What we need is the hub that joins a crawler gearbox's output shaft to a track sprocket, 600 a year.

Zero is the middle of the track. The shaft is 40 mm in diameter, with a 12 × 8 parallel key 70 long that stands 3 mm out of it. The hub bears on a shaft shoulder at −45, and at +45 a 60 mm washer under the shaft nut presses on it. Two toothed rings of wear steel, 10 mm thick and 70.3 mm in bore, sit on it with their middles at −36 and +36. They must run true and in line, because each drives its own chain. The chains' links pass 62 mm from the axis.

Torque reaches 350 N m in both directions. The machine is close to its weight limit, so leave out metal that does nothing. It runs in mud.

The rings need a true seat and a face to stand against before welding. At each end I turn a 70 mm seat, and inside it a 78 mm shoulder whose face lies at 31, so a 10 mm ring has its middle at 36. The toothed rings drop on from the ends with 0.3 mm of play.

Between the shoulders nothing touches the hub, so it is waisted to 60 mm over a length of 46. Compared with 78 mm straight through, this saves 0.7 kg. The wall over the keyway is still 6.7 mm, and the torsion there is only about 13 MPa.

The key decides the length. At 20 mm radius, 350 N m is 17.5 kN; on 58 mm of straight key and 3 mm of height that presses with 100 MPa. The full 90 mm between shoulder and washer therefore stays in use.

S355 welds well to the wear steel once that is preheated. The hub is turned and bored, and its keyway broached right through.

The part in CadQuery (millimetres):

```python
"""Sprocket hub."""

import cadquery as cq

STRAND_X = 36
LEAD_IN = 0.8
OUTPUT_D = 40
SPROCKET_HALF = 45
HUB_WAIST = (60, 46)  # between the tooth rings: diameter, length

HUB_END = [(OUTPUT_D / 2, SPROCKET_HALF), (35 - LEAD_IN, SPROCKET_HALF), (35, SPROCKET_HALF - LEAD_IN), (35, STRAND_X - 5), (39, STRAND_X - 5),
           (39, HUB_WAIST[1] / 2), (HUB_WAIST[0] / 2, HUB_WAIST[1] / 2)]
SPROCKET_HUB = [*[(r, -z) for r, z in HUB_END], *HUB_END[::-1]]

keyway = cq.Workplane("XY").box(OUTPUT_D / 2 + 3.3, 12, 2 * SPROCKET_HALF, centered=(False, True, True))  # keyway DIN 6885, 12 x 8

result = (
    cq.Workplane("XZ")
    .polyline(SPROCKET_HUB)
    .close()
    .revolve(360, (0, 0, 0), (0, 1, 0))
    .cut(keyway)
)
```
